- Stiffens the base of a manual tile cutter from below. The base is a folded tray of 2 mm steel, 1,020 x 160 mm and 27 mm deep, with its rim 5 mm above the floor.
- Datum: the middle of the deck's flat underside, 30 mm above the floor. Inside, the tray is 1,016 mm long.
- A hollow ridge runs along the centreline; the deck isn't flat within 7 mm of it on either side.
- M10 bolts pass down through the deck on the centreline, 487 mm to each side of the datum. Their nuts, 16 mm across flats, tighten from below against this part.
- Other nuts under the deck come as near as 34 mm to the centreline.
- Load: 1,200 N down at mid-length, carried by the two bolts. The tray must not touch the floor.
- Damp building sites; it is coated together with the tray.
- 20,000 a year.

Between bolts 974 mm apart, the tray alone has a second moment of about 19,200 mm⁴ and sags 1,200 x 974³ / (48 x 210,000 x 19,200) = 5.7 mm. That puts its rim on the floor. A channel 50 mm wide and 24 mm deep in 2 mm steel, joined to the deck, raises the figure to about 32,000 mm⁴ and cuts the sag to 3.4 mm.

The channel opens downwards, so its web lies flat on the deck. That leaves a lap about 14 mm wide on each side of the ridge for spot welds, and a spanner can reach the nuts inside. At 25 mm from the centreline it clears the other nuts by 9 mm.

It is roll-formed from S235 coil, one section throughout, with two 11 mm holes punched for the bolts. The length is 1,006 mm, 5 mm short of the tray's ends on each side, which clears the folded edges.

The model, in CadQuery:

```python
"""Stiffener."""

import cadquery as cq

M10_HOLE = 11
SHEET = 2
CHANNEL_L, CHANNEL_W, CHANNEL_H = 1006, 50, 24  # stiffener under the deck
BOLT_X = 487

inside = (
    cq.Workplane("XY", origin=(0, 0, -CHANNEL_H))
    .box(CHANNEL_L, CHANNEL_W - 2 * SHEET, CHANNEL_H - SHEET, centered=(True, True, False))
    .edges("|X and >Z")
    .fillet(SHEET)
)

channel = (
    cq.Workplane("XY", origin=(0, 0, -CHANNEL_H))
    .box(CHANNEL_L, CHANNEL_W, CHANNEL_H, centered=(True, True, False))
    .edges("|X and >Z")
    .fillet(2 * SHEET)
    .cut(inside)
    .faces(">Z")
    .workplane(origin=(0, 0, 0))
    .pushPoints([(-BOLT_X, 0), (BOLT_X, 0)])
    .hole(M10_HOLE)
)

result = channel
```
